Inside a small boat's hull, a cross frame 45 mm forward of amidships has to support an equipment tray and stiffen the thin shell. Heights are from the keel line.

Interfaces:
- Hull: 2.2 mm thick ABS. Its outside half-widths here are about 62, 109 and 125 mm at heights of 26, 57 and 90 mm; its flat floor lies at 8.2 mm inside.
- Tray: underside at 54 mm, 150 mm wide. Two M3 screws hold it, 11 mm to each side of the centreline, and are undone for service.
- A metal keelson, 25.4 mm wide and 6.35 mm high, runs unbroken along the floor. Ballast stands on it up to 11 mm before and behind the frame's mid-plane.
- Bilge water must run forward past the keelson on both sides.
- Hull's nut ring: underside at 116.5 mm.

Load from the tray: 40 N in a snatch. Two a year, in a damp bilge.

The outer edge must follow the hull's inner surface closely enough to be bonded, and it changes across the frame's thickness. Printing in nylon gives that shape directly, and nylon stands the damp.

The frame is 10 mm thick, which gives a broad bond and still leaves 6 mm to the ballast on each side. Its cross-piece ends at 54 mm, where the tray lies on it. From there two arms run up the hull's sides to 108 mm; they stiffen the shell and stop 8.5 mm below the nut ring. The middle stays open for equipment.

A limber hole, 46 mm wide and 12 mm high, straddles the keelson and leaves about 10 mm on each side for water. The tray's screws go into heat-set M3 inserts, in holes 4 mm wide and 8 mm deep, so the tray can come out often. Two 14 mm holes pierce the cross-piece.

The part in CadQuery (millimetres):

```python
"""Middle frame."""

import math
import cadquery as cq

BEAM = 285
WALL = 2.2
HULL_ROWS = [(146, -375, 376, 132, 2.5, 2.5), (120, -372, 371, 130.5, 2.5, 2.45), (90, -368, 359, 126, 2.4, 2.35), (67, -365, 342, 117, 2.25, 2.25),
             (57, -358, 332, 110, 2.1, 2.2), (45, -300, 316, 96, 2, 2.15), (26, -228, 280, 62, 2, 2.1), (6, -170, 215, 20, 2.4, 2.4)]
FLOOR_Z = HULL_ROWS[-1][0] + WALL
FRAME_Y = (-136, 45, 205)
FRAME_T = 10
FRAME_TOP = 108
TRAY_Z = 54
FRAME_OPEN, FRAME_INSERT_X = ((78, 106), (86, 114), (64, 100)), (62, 11, 48)
LIMBERS, LIMBER_R = ((20, 4), (46, 12), (26, 8)), 3  # width, and height above the floor


def plan_point(aft, fore, half, n_aft, n_fore, turn):
    c, s = math.cos(turn), math.sin(turn)
    n = n_fore if s > 0 else n_aft
    k = (abs(c) ** n + abs(s) ** n) ** (-1 / n)
    return half * c * k, (aft + fore) / 2 + (fore - aft) / 2 * s * k


def closed_curve(points):
    edge = cq.Edge.makeSpline([cq.Vector(*p) for p in points], periodic=True, parameters=list(range(len(points) + 1)))
    return cq.Wire.assembleEdges([edge])


def waterline(z, *plan):
    return closed_curve([(*plan_point(*plan, math.pi + k * math.pi / 20), z) for k in range(40)])


def faired(rows, count):
    """Rows at even steps on curves that pass through the given ones without overshooting."""
    steps = [math.hypot(b[0] - a[0], b[3] - a[3]) for a, b in zip(rows, rows[1:])]
    rates = [[(v - u) / h for u, v in zip(a, b)] for a, b, h in zip(rows, rows[1:], steps)]
    slopes = [rates[0], *([2 * p * q / (p + q) if p * q > 0 else 0 for p, q in zip(a, b)] for a, b in zip(rates, rates[1:])), rates[-1]]
    out = []
    for i in range(count):
        s, k = i * sum(steps) / (count - 1), 0
        while k < len(steps) - 1 and s > steps[k]:
            s, k = s - steps[k], k + 1
        t, h = s / steps[k], steps[k]
        out.append([(1 + 2 * t) * (1 - t) ** 2 * a + t * (1 - t) ** 2 * h * p + t * t * (3 - 2 * t) * b + t * t * (t - 1) * h * q
                    for a, b, p, q in zip(rows[k], rows[k + 1], slopes[k], slopes[k + 1])])
    return out


def inset(rows, wall):
    """The waterlines of a surface that lies one wall inside the rows."""
    fine, up = faired(rows, 161), math.copysign(1, rows[-1][0] - rows[0][0])
    profiles = []
    for i, side in ((1, -1), (2, 1), (3, 1)):
        line = []
        for k, row in enumerate(fine):
            a, b = fine[max(k - 1, 0)], fine[min(k + 1, 160)]
            lean = math.atan2(side * (a[i] - b[i]), up * (b[0] - a[0]))
            line.append((up * row[0] - wall * math.sin(lean), row[i] - side * wall * math.cos(lean)))
        profiles.append(line)

    def across(line, z):
        k = min(max(sum(p[0] <= z for p in line), 1), 160)
        (z0, v0), (z1, v1) = line[k - 1], line[k]
        return v0 + (v1 - v0) * (z - z0) / (z1 - z0)
    levels = [z for z, _ in profiles[2][:-1:8]] + [up * rows[-1][0] - wall]
    return [(up * z, *(across(line, z) for line in profiles), *row[4:]) for z, row in zip(levels, fine[::8])]


def skin(rows, wall):
    return cq.Workplane(obj=cq.Solid.makeLoft([waterline(*row) for row in inset(rows, wall)]))


def insert_hole(at):
    """For a heat-set insert M3 x 6."""
    return (
        cq.Workplane("XZ")
        .polyline([(0, 0.6), (2, 0.6), (2, -8), (0, -9.2)])
        .close()
        .revolve(360, (0, 0), (0, 1))
        .translate(at)
    )


k = 1

(low, high), (limber_w, limber_h), y = FRAME_OPEN[k], LIMBERS[k], FRAME_Y[k]
section = cq.Workplane("XZ", origin=(0, y, 0))

opening = (
    section
    .polyline([(-low, TRAY_Z), (low, TRAY_Z), (high, TRAY_Z + 30), (high + 4, FRAME_TOP), (-high - 4, FRAME_TOP), (-high, TRAY_Z + 30)])
    .close()
    .extrude(FRAME_T, both=True)
)
limber = (
    cq.Workplane("XY", origin=(0, y, FLOOR_Z))
    .box(limber_w, 2 * FRAME_T, 2 * limber_h)
    .edges("|Y")
    .fillet(LIMBER_R)
)
round_holes = section.pushPoints([(-38, 37), (38, 37)]).circle(7).extrude(FRAME_T, both=True)

part = (
    cq.Workplane("XY", origin=(0, y, 0))
    .box(BEAM, FRAME_T, FRAME_TOP, centered=(True, True, False))
    .intersect(skin(HULL_ROWS, WALL))
    .cut(opening)
    .cut(limber)
    .cut(round_holes)
)
for x in (-FRAME_INSERT_X[k], FRAME_INSERT_X[k]):
    part = part.cut(insert_hole((x, y, TRAY_Z)))

result = part
```
